- A test piece at the very end of a research robot: it holds loads and markers.
- Datum: the lower edge of the tip block's flat front face; lengths run upward. The face is 24 mm high.
- Block: M4 threads at 5 and 19 mm, and a 3 mm dowel between them, at 12 mm, standing 6 mm out.
- Behind the face's plane, a round link turns close by, so nothing may reach back past it.
- A 0.5 kg load hangs about 75 mm below the datum and may pull in any direction. Markers go near both ends, on M3 screws, and are changed often.
- Sag of the piece itself should stay under 0.1 mm, so that it does not blur the measurement.
- One is needed each year.

Stiffness and threads that last matter more than looks, so this is a plain steel bar: S355, laser cut from 6 mm plate, 12 mm wide and 145 mm long. It weighs about 78 g.

It runs from 77 mm below the datum to 68 mm above. With 0.5 kg pulling square to its flat side at the lower end, it gives 4.9 × 77³/(3 × 205,000 × 216) = 0.02 mm. The stress at the nearer screw hole is 4.9 × 82/45 = 9 MPa.

The back is flat, so the bar itself doesn't reach past the block's face. Two 4.5 mm holes take the M4 screws. The dowel's hole is reamed to 3.02 mm, so the bar returns to the same height and side after it has been off, but one dowel doesn't set its angle. The screws have 0.25 mm of play each way at 7 mm from the dowel, which lets the bar tilt by 2 degrees, or 3 mm at its lower end. So set it with a square against the block's lower edge before the screws are tightened.

Each end has two M3 threads through the full 6 mm. A screw must go in no deeper than that, or its end comes out at the back, where the link turns. Steel stands repeated changes of weights and markers better than aluminium would. The corners are rounded to 3 mm, and the bar is painted.

The model, in CadQuery:

```python
"""Tip bar. It lies along x, which runs upward from the datum, the lower edge of the block's face."""

import cadquery as cq

SLIP = 0.02
LEAD = 0.5
CLEAR = {2.5: 2.9, 3: 3.4, 4: 4.5, 5: 5.5, 6: 6.6, 8: 9, 10: 11, 16: 18}
BAR_W, BAR_T, BAR_FROM, BAR_TO, BAR_SCREWS, BAR_DOWEL, BAR_SPARES = 12, 6, -77, 68, (5, 19), 12, (-62, -50, 46, 60)

result = (
    cq.Workplane("XY", origin=(BAR_FROM, 0, 0))
    .box(BAR_TO - BAR_FROM, BAR_W, BAR_T, centered=(False, True, False))
    .edges("|Z")
    .fillet(3)
    .faces(">Z")
    .workplane(origin=(0, 0, 0))
    .pushPoints([(x, 0) for x in BAR_SCREWS])
    .hole(CLEAR[4])
    .faces(">Z")
    .workplane(origin=(0, 0, 0))
    .pushPoints([(BAR_DOWEL, 0)])
    .cskHole(3 + SLIP, 3 + SLIP + 2 * LEAD, 90)
    .faces(">Z")
    .workplane(origin=(0, 0, 0))
    .pushPoints([(x, 0) for x in BAR_SPARES])
    .hole(3)  # M3, for test weights or a marker
)
```
